One shaft drives both augers of a sludge crawler from a gear at its middle. Measure from that middle, alike to both sides:

- gear, 30.02 mm bore, to 21.5 mm; 0.5 mm shim; taper bearing, 30 mm bore, to 39 mm; seal sleeve to 59 mm; auger hub, 30.02 mm bore, to 129 mm;
- parallel keys 8 × 7 mm: one 32 mm long at the middle, one 50 mm long at 95 mm on each side, all in line;
- an end cap clamps this whole row together, with two M6 screws on a 17 mm circle.

Torque reaches 160 N·m if one auger jams. The tracks can also push an auger sideways with 1.2 kN, at worst 142 mm from the middle. Wet sludge reaches the ends. Thirty shafts a year.

Every neighbour has a 30 mm bore and is clamped end to end, so the shaft needs no shoulders. It stays one plain diameter, and everything slides on from either end.

Side push gives 1.2 kN × 103 mm = 124 N·m at the bearing's outer face, or 47 MPa. A one-sided jam adds 30 MPa of shear on the full section, and about 46 MPa if only the 26 mm left beside a keyway is counted. Stainless 316 carries that and resists the sludge at the ends.

The length is 257 mm. The row of parts measures 258 mm, so each cap bears on its hub with 0.5 mm to spare over the shaft's end. The shaft is turned on the tailstock. Three keyways, 4 mm deep, are milled in one line, so both augers keep their angle. Each end has two M6 threads, 12 mm deep.

The part in OpenSCAD (millimetres):

```openscad
// Auger shaft.

$fn = 96;

PITCH = 1;        // M6
TAP_DRILL = 5;    // M6
EDGE = 1;         // lead-in on turned corners
POINT = 0.3;      // length of a drill's point, in diameters

SHAFT_TAP = 12;
SHAFT_D = 30;
SHAFT_KEY = 8;    // DIN 6885 keys
KEY_H = 7;
WHEEL_KEY_L = 32;
HUB_KEY_L = 50;
HUB_KEY_Y = 95;
KEY_FLOOR = SHAFT_D / 2 - 4;
HUB_END = 129;
CAP_SCREWS = [[0, 8.5], [0, -8.5]];
SHAFT_END = HUB_END - 0.5;
SHAFT_KEYS = [[-HUB_KEY_Y, HUB_KEY_L], [0, WHEEL_KEY_L], [HUB_KEY_Y, HUB_KEY_L]];

eps = 0.01;

// A turned bar with chamfered corners.
module bar() {
    r = SHAFT_D / 2;
    rotate_extrude()
        polygon([
            [0, -SHAFT_END],
            [r - EDGE, -SHAFT_END],
            [r, -SHAFT_END + EDGE],
            [r, SHAFT_END - EDGE],
            [r - EDGE, SHAFT_END],
            [0, SHAFT_END]
        ]);
}

// A tapped hole, down from z = 0, with the drill's point.
module tapped(m, depth) {
    r = TAP_DRILL / 2;
    drilled = depth + 2 * PITCH;
    rotate_extrude()
        polygon([
            [0, eps],
            [m / 2, eps],
            [m / 2, -depth],
            [r, -depth],
            [r, -drilled],
            [0, -drilled - 2 * POINT * r]
        ]);
}

// A round-ended slot, its overall length along y.
module slot(length, width) {
    hull()
        for (side = [-1, 1])
            translate([0, side * (length - width) / 2])
                circle(d = width);
}

module auger_shaft() {
    difference() {
        bar();

        for (key = SHAFT_KEYS)
            translate([KEY_FLOOR, 0, key[0]])
                rotate([90, 0, 90])
                    linear_extrude(KEY_H)
                        slot(key[1], SHAFT_KEY);

        for (flip = [0, 180], p = CAP_SCREWS)
            rotate([flip, 0, 0])
                translate([p[0], p[1], SHAFT_END])
                    tapped(6, SHAFT_TAP);
    }
}

auger_shaft();
```
